Oil, dirt and the odd dropped screw fall between the rollers of our vehicle's deck, straight towards a motor and its gears. Put a cover between them.

Datum is the middle of the deck. The cover rests on four 30 mm bosses with M12 threads, 301.6 mm to each end and 135 mm to each side. The rollers' undersides are 5 mm above the bosses' tops; the bosses stand midway between two rollers. Below, a guard of 812 × 530 mm surrounds the machinery, and whatever runs off must fall outside it. The roller deck is lowered over the cover, and its screw heads leave room for 884 × 534 mm; on its way down the deck can stand 1 mm to either side.

Two sensor holders, 28 mm lengthwise by 37 mm across, rise through the cover: one 301.6 mm to the front and 2.5 mm to the right, the other opposite it after half a turn. A channel beneath each catches drips; it runs across under the cover's long edges, and its rims lie 10 mm below the bosses' tops. The cover only carries itself. One per vehicle.

With 5 mm between bosses and rollers, the cover has to be a thin flat sheet. Aluminium 5052-H32 of 1.5 mm leaves 3.5 mm under the rollers, doesn't rust, and is left bare. The screw heads stand higher than that, but they lie between two rollers.

The sheet measures 870 × 533 mm. It overhangs the guard by 29 mm at each end and by 1.5 mm along each side. The deck's screw heads pass its side by only 0.5 mm, and the deck can come down 1 mm aside, so leave the cover's screws loose until the deck is on. Its holes let it give way by 0.75 mm, which makes 1.25 mm in all. Then centre it, and tighten the screws from above, between the rollers. The long edges are folded down by 8 mm, which leaves 2 mm over the channels' rims. They stiffen a sheet that hangs out 130 mm beyond its bosses, and make the oil drop off there instead of creeping back underneath.

Two openings of 34 × 44 mm let the cover down over the sensor holders with about 3 mm all round. What gets through lands in the channels below. Four 13.5 mm holes take the M12 screws.

The model, in CadQuery:

```python
"""Drip roof."""

import cadquery as cq

CLEAR = {3: 3.4, 4: 4.5, 5: 5.5, 6: 6.6, 8: 9, 10: 11, 12: 13.5}  # clearance holes
SIDES = (-1, 1)
ROOF, ROOF_T, ROOF_EDGE = (870, 533), 1.5, 8  # it sheds what falls between the rollers
BOSS_Y = 135
ROLLERS = 9
CHAIN = 12.7
ROLLER_PITCH = 9.5 * CHAIN
ROLLER_X = [(k - ROLLERS // 2) * ROLLER_PITCH for k in range(ROLLERS)]
EYE_X = (ROLLER_X[6] + ROLLER_X[7]) / 2
EYES = [(EYE_X, -2), (-EYE_X, 2)]  # the vehicle is the same after half a turn


def quarters(x, y):
    return [(sx * x, sy * y) for sy in SIDES for sx in SIDES]


def block(width, height, radius):
    """A block standing on the roof's lower edge, with its long top edges rounded."""
    return (
        cq.Workplane("XY", origin=(0, 0, -ROOF_EDGE))
        .box(ROOF[0], width, height, centered=(True, True, False))
        .edges("|X and >Z")
        .fillet(radius)
    )


BOSSES = quarters(EYE_X, BOSS_Y)

roof = block(ROOF[1], ROOF_EDGE + ROOF_T, 2 * ROOF_T).cut(block(ROOF[1] - 2 * ROOF_T, ROOF_EDGE, ROOF_T))

# for a pallet sensor's bracket; the channel below is its gutter
windows = cq.Workplane("XY").pushPoints(EYES).rect(34, 44).extrude(ROOF_T).edges("|Z").fillet(3)
holes = cq.Workplane("XY").pushPoints(BOSSES).circle(CLEAR[12] / 2).extrude(ROOF_T)

result = roof.cut(windows).cut(holes)
```
